A test rover's battery, 260 mm long, 170 wide and 130 high, with the edges across its ends rounded to 4 mm, weighs 6.2 kg and lies on foam on the body's floor. Two of these parts hold it down, each lying lengthwise over it, 55 mm to one side of its middle; a raised panel on the battery's top reaches 42.2 mm to either side. The foam, an EPDM strip of 250 x 25 mm under each strap, is 6 mm thick and should be squeezed to 4, which puts the battery's top 134 mm above the floor. Jolts can lift the battery with 180 N, and on a 20° slope it pulls sideways with 21 N. The floor can be drilled anywhere beyond the battery's ends. Two are needed a year, and the battery must come out from above.

The strap has to hold 90 N upward and the foam's push besides, and set the foam's squeeze by its own shape. I cut it by laser from 2 mm 5052-H32, which folds without cracking, and bend it into a hat, 25 mm wide. The inside is 134 mm high, so tightening the feet squeezes the foam to 4 mm and no further. Between the legs there are 260.6 mm, 0.3 a side over the battery.

The feet turn outward, where a tool reaches them from above. Each has a 5.5 mm hole for an M5 screw, 146 mm from the middle. Soft EPDM foam squeezed by a third pushes back with up to about 0.05 MPa, or 310 N on a strip. With the jolt's 90 N a strap holds 400 N, and each leg pulls with 200 N. The foot bends at the edge of the M5 nut, 10.7 mm from the middle of the leg's sheet; on the full 25 x 2 mm there that is about 130 MPa, below the yield of at least 160 MPa, but not by much. A firmer foam could bend the feet, so it must be a soft grade. All four bends have an inside radius of 2 mm, one thickness, so one tool folds them.

CAD program (CadQuery, mm):

```python
"""Battery strap."""

import cadquery as cq

CLEAR = {2: 2.4, 3: 3.4, 4: 4.5, 5: 5.5, 6: 6.6, 8: 9}
SHEET_T = 2
BATTERY = dict(l=260, h=130, strap_w=25, foot=24, lift=4)  # the straps squeeze the foam pads from 6 to 4

STRAP_X = BATTERY["l"] / 2 + BATTERY["foot"] - 8

x, top = BATTERY["l"] / 2 + SHEET_T / 2 + 0.3, BATTERY["lift"] + BATTERY["h"] + SHEET_T
end = x + BATTERY["foot"]
inner, outer = x - SHEET_T / 2, x + SHEET_T / 2

strap = (
    cq.Workplane("XY")
    .polyline([
        (-end, 0), (-inner, 0), (-inner, top - SHEET_T), (inner, top - SHEET_T), (inner, 0), (end, 0),
        (end, SHEET_T), (outer, SHEET_T), (outer, top), (-outer, top), (-outer, SHEET_T), (-end, SHEET_T),
    ])
    .close()
    .extrude(BATTERY["strap_w"] / 2, both=True)
)

# bent at an inside radius of one thickness
for corner_x, corner_y, radius in [
    (inner, 0, 2 * SHEET_T),
    (outer, SHEET_T, SHEET_T),
    (outer, top, 2 * SHEET_T),
    (inner, top - SHEET_T, SHEET_T),
]:
    for s in (-1, 1):
        corner = cq.selectors.NearestToPointSelector((s * corner_x, corner_y, 0))
        strap = strap.edges("|Z").edges(corner).fillet(radius)

# Clearance holes for metric screws
holes = (
    cq.Workplane("XZ")
    .pushPoints([(s * STRAP_X, 0) for s in (-1, 1)])
    .circle(CLEAR[5] / 2)
    .extrude(-SHEET_T)
)

result = strap.cut(holes)
```
